- Holds one lower edge of a sheet hood over a machine's power unit.
- The hood is 555 mm long, in 2 mm sheet, and weighs about 20 kg with its lamps.
- On each side it takes four M8 screws, put in from outside. They sit 25, 192, 359 and 526 mm behind its front edge, 22 mm above the deck.
- The rail stands on the flat steel deck, against the inside of the sheet.
- A 2 mm panel closes the hood's rear end and reaches almost to the deck.
- The hood comes off for repairs, so the threads are used again and again.
- 40 a year.

Repeated use decides the thickness. An 8 mm S355 bar gives an M8 thread about six turns, enough for a light hood without loose nuts behind it.

The rail is 540 mm long and 36 mm high. It starts 5 mm behind the hood's front edge and stops 10 mm before the rear, which leaves 8 mm to the closing panel. With the holes 22 mm up, 10 mm of steel remains above them, and the screws stay well clear of the weld along the deck.

Laser cutting makes the outline and the four holes in one go, so their spacing needs no marking out. The holes are then tapped. Both sides use the same piece, since a flat bar with through threads has no hand.

The part in FreeCAD (millimetres):

```python
"""Hood rail, drawn lying flat: x runs rearward, with the hood's front edge at x = 255; y is the height above the deck, and z the thickness."""

import FreeCAD as App
import Part
from FreeCAD import Vector

HUB_TOP = 615
SEAT_T = 20
SLEW_Z = HUB_TOP + SEAT_T
SLEW_H = 95
DECK_T = 12
DECK_Z = SLEW_Z + SLEW_H + SEAT_T + DECK_T
RAIL_T, RAIL_H = 8, 36
HOOD_FRONT = 255
HOOD_L = 555
HOOD_SCREWS, HOOD_SCREW_Z = [280 + 167 * k for k in range(4)], 784


def holes(d, *places):
    return [Part.makeCylinder(d / 2, RAIL_T + 2, Vector(x, y, -1)) for x, y in places]


rail = Part.makeBox(HOOD_L - 15, RAIL_H, RAIL_T, Vector(HOOD_FRONT + 5, 0, 0))
rail = rail.cut(holes(8, *[(x, HOOD_SCREW_Z - DECK_Z) for x in HOOD_SCREWS]))

result = rail
Part.show(result)
```
